We need 40 a year of a recess that holds a control panel behind the rear skirt of a factory cart, so that nothing on the panel can be knocked off. All sizes are from the centre of the skirt's opening, which is 320 wide and 200 high in 6.35 mm steel. The recess's rim is welded to the back of the skirt. The panel measures 296 x 176 x 3 mm and is held by four M5 screws at 272 x 152. Its tallest control stands 41 mm off its face. Behind it, nuts and contact blocks reach 106 mm to each side, 69 mm up and 57 mm down. Frame webs stand 196 mm to each side, and their flanges, 114 mm below, reach in to 155 mm. Someone may strike the stop button with 250 N.

The controls must stay inside the skirt, so depth comes first. The pan is 50 mm deep in 4.76 mm sheet, which puts the panel's face 48.5 mm behind the skirt's outside, 7.5 mm more than the tallest control needs.

It is laser cut from S235 and bent from one blank. The bends stop in reliefs short of the corners, and above them the walls run on to close the corners. Inside measures 320 x 200, to match the opening. Between the bend radii the floor is flat over 310 x 190 mm, so the panel lies flat.

A 244 x 144 window lets the contact blocks through, with 16 mm to spare at the sides and 3 mm above. The panel still overlaps the floor by 26 and 16 mm, which carries a blow on the button. The sheet is thick enough for nearly six turns of M5 thread, so no nuts are needed behind.

The model, in FreeCAD:

```python
"""Rear pan, drawn lying on its back.

The centre of the skirt's opening is at x = y = 0, and y points up on the cart.
z = 0 is the back of the floor; the rim, at z = 50, meets the skirt's inner face.
"""

import math

import FreeCAD as App
import Part
from FreeCAD import Vector

PAN_T = 4.76
REAR_PAN = (320, 200, 50)
PAN_WINDOW, PAN_WINDOW_R = (244, 144), 10
PANEL_SCREWS = (272, 152)
SIDES = (1, -1)  # the two opposite walls of a pair

X, Y, Z = Vector(1, 0, 0), Vector(0, 1, 0), Vector(0, 0, 1)


def grid_of(pitch, centre=(0, 0), counts=None):
    """Points at a pitch about a centre: two each way, or one where the pitch is 0."""
    nx, ny = counts or [2 if p else 1 for p in pitch]
    return [(centre[0] + (i - (nx - 1) / 2) * pitch[0], centre[1] + (j - (ny - 1) / 2) * pitch[1]) for i in range(nx) for j in range(ny)]


PANEL_HOLES = grid_of(PANEL_SCREWS)


def holes(part, points, d):
    """Through holes along z, in the open part."""
    height = part.BoundBox.ZMax + 2
    return part.cut([Part.makeCylinder(d / 2, height, Vector(x, y, -1)) for x, y in points])


def outline(corners, u_dir=X, v_dir=Y):
    """A face through corners (u, v); a third number rounds that corner, which must be square."""
    points = [u_dir * c[0] + v_dir * c[1] for c in corners]
    bends = []  # each corner's start, middle and end
    for i, (p, c) in enumerate(zip(points, corners)):
        if len(c) == 3:
            back = (points[i - 1] - p).normalize() * c[2]
            ahead = (points[(i + 1) % len(points)] - p).normalize() * c[2]
            bends.append((p + back, p + (back + ahead) * (1 - math.sqrt(0.5)), p + ahead))
        else:
            bends.append((p, p, p))
    edges = []
    for i, (start, middle, end) in enumerate(bends):
        edges.append(Part.LineSegment(bends[i - 1][2], start).toShape())
        if len(corners[i]) == 3:
            edges.append(Part.Arc(start, middle, end).toShape())
    return Part.Face(Part.Wire(edges))


def extrude_both(face, direction, amount):
    """Extrude a face by the amount each way."""
    return face.translated(direction * -amount).extrude(direction * (2 * amount))


def pan_arms(size, t):
    """Half widths of a pan's bends (along x, along y): they end in reliefs short of the corners."""
    return size[0] / 2 - 2 * t, size[1] / 2 - 2 * t


PAN_GAP = 0.4  # between the walls at a corner


def pan(size, t):
    """Four walls bent up from one blank, inner radius t; size is inner length, inner width and depth."""
    depth = size[2]
    arms = pan_arms(size, t)
    parts = []
    for across, along, half, other, arm in ((Y, X, size[1] / 2, size[0] / 2, arms[0]), (X, Y, size[0] / 2, size[1] / 2, arms[1])):
        channel = [(half + t, depth), (half + t, 0, 2 * t), (-half - t, 0, 2 * t), (-half - t, depth),
                   (-half, depth), (-half, t, t), (half, t, t), (half, depth)]
        parts.append(extrude_both(outline(channel, across, Z), along, arm))
        for s in SIDES:  # above the bend each wall runs on into the corners
            wall = [(s * half, 2.5 * t), (s * (half + t), 2.5 * t), (s * (half + t), depth), (s * half, depth)]
            parts.append(extrude_both(outline(wall, across, Z), along, other - PAN_GAP))
    return parts[0].multiFuse(parts[1:]).removeSplitter()


recess = pan(REAR_PAN, PAN_T)

w, h = PAN_WINDOW[0] / 2, PAN_WINDOW[1] / 2
window = outline([(-w, -h, PAN_WINDOW_R), (w, -h, PAN_WINDOW_R), (w, h, PAN_WINDOW_R), (-w, h, PAN_WINDOW_R)])
recess = recess.cut(extrude_both(window, Z, 2 * PAN_T))
recess = holes(recess, PANEL_HOLES, 5)

result = recess
Part.show(result)
```
